Behind the battery of a small toy aircraft there is a gap to fill, 100,000 times a year.

The battery is a soft lithium pouch, 20 mm wide and 7 mm thick, with edges rounded to 0.8 mm. It slides into a nylon bay until a latch springs up behind it. Its inner end then stands 2.1 mm from the bay's end wall, which is 20.6 mm wide and 7.8 mm high. The part goes on that wall, centred on the battery's end. It must stop the battery rattling against the latch, and push it out a little when the latch is pressed down, so that the latch cannot snap back in front of it. It must not dent the pouch or load its rounded edges, and must stay put when the battery is out.

The gap needs a soft spring, and a block of soft microcellular polyurethane foam is the simplest one that lasts. EVA foam takes a set when it is kept squeezed for months, and would then no longer push the battery's rounded edge out over the latch. The block is 3 mm thick and sits squeezed to 2.1 mm. That 0.9 mm keeps the battery against the latch, and moves it out over the latch's edge once this is pressed down.

The face is 14 × 5 mm. The flat part of the battery's end is 5.4 mm high, so the foam stays off the rounded edges and spreads its push over the middle.

I blank it with a steel-rule die from sheet with an adhesive back, which fixes it to the wall without a further part. The corners have a 1 mm radius.

CAD program (FreeCAD, mm):

```python
"""Cell pad. Foam on the tray's end wall: it keeps the cell against the catch, and pushes it out over the catch when that is opened; drawn unsqueezed"""

import FreeCAD as App
import Part
from FreeCAD import Vector

PAD = (14, 5, 3)
PAD_CORNER = 1

pad = Part.makeBox(*PAD, Vector(-PAD[0] / 2, -PAD[1] / 2, 0))
upright = [
    e for e in pad.Edges
    if abs(e.Vertexes[0].Z - e.Vertexes[1].Z) > PAD[2] / 2
]
pad = pad.makeFillet(PAD_CORNER, upright)

result = pad
Part.show(result)
```
